To set where a coating run ends, the operator slides a switch carrier along a slot and clamps it by hand with this part. The slot is 8 mm wide in a 2 mm panel, which lies 12 mm behind the cabinet's face in a window whose side wall comes within 19 mm of the clamp's axis. Measured back from the panel's front, the carrier has an M5 thread from 0.2 to 14 mm, with a switch right behind it, and a 2 mm pin crosses the thread 8.7 mm deep and 2.9 mm off the axis; it must let the clamp loosen by about one turn but never come out. Gloved hands with solvent on them use it, and 150 are made a year.

Clamp, grip and stud share one axis, so the knob is a single turned piece. Stainless 303 cuts freely and needs no coating that solvent or a knurl's wear could take off.

The 13 mm neck bears on the panel 2.5 mm beyond each edge of the slot. It is 15 mm long, which brings the 20 mm knurled head 3 mm out of the window. Sunk inside, the head would leave only 9 mm for a finger beside the window's wall at the end of the slot.

The M5 stud is 13 mm long and ends 1 mm before the carrier's thread does, so it can't reach the switch. Next to the neck it is relieved to 3.8 mm over 2 mm, so the neck can seat fully.

A groove of 3.6 mm diameter and 3 mm width takes the pin. Clamped, the pin has nearly 0.9 mm to the groove's far flank. That is just over one pitch of M5, so the knob frees the carrier after a turn and then stops.

CAD program (OpenSCAD, mm):

```openscad
// Stroke knob.

$fn = 96;

KNOB_D = 20;
KNOB_T = 10;
KNOB_NECK_D = 13;
KNOB_NECK_L = 15;
KNOB_THREAD_L = 13;
KNOB_RELIEF = [3.8, 2];            // diameter, length
KNOB_GROOVE = [3.6, -10.5, -7.5];  // diameter, low, high

THREAD_D = 5;  // M5
KNOB_CHAMFER = 1;
THREAD_CHAMFER = 0.5;

module knob() {
    top = KNOB_NECK_L + KNOB_T;

    rotate_extrude()
        polygon([
            [0, -KNOB_THREAD_L],
            // M5
            [THREAD_D / 2 - THREAD_CHAMFER, -KNOB_THREAD_L],
            [THREAD_D / 2, -KNOB_THREAD_L + THREAD_CHAMFER],
            [THREAD_D / 2, KNOB_GROOVE[1]],
            [KNOB_GROOVE[0] / 2, KNOB_GROOVE[1]],
            [KNOB_GROOVE[0] / 2, KNOB_GROOVE[2]],
            [THREAD_D / 2, KNOB_GROOVE[2]],
            [THREAD_D / 2, -KNOB_RELIEF[1]],
            // relief and neck
            [KNOB_RELIEF[0] / 2, -KNOB_RELIEF[1]],
            [KNOB_RELIEF[0] / 2, 0],
            [KNOB_NECK_D / 2, 0],
            [KNOB_NECK_D / 2, KNOB_NECK_L],
            // knurled
            [KNOB_D / 2 - KNOB_CHAMFER, KNOB_NECK_L],
            [KNOB_D / 2, KNOB_NECK_L + KNOB_CHAMFER],
            [KNOB_D / 2, top - KNOB_CHAMFER],
            [KNOB_D / 2 - KNOB_CHAMFER, top],
            [0, top]
        ]);
}

knob();
```
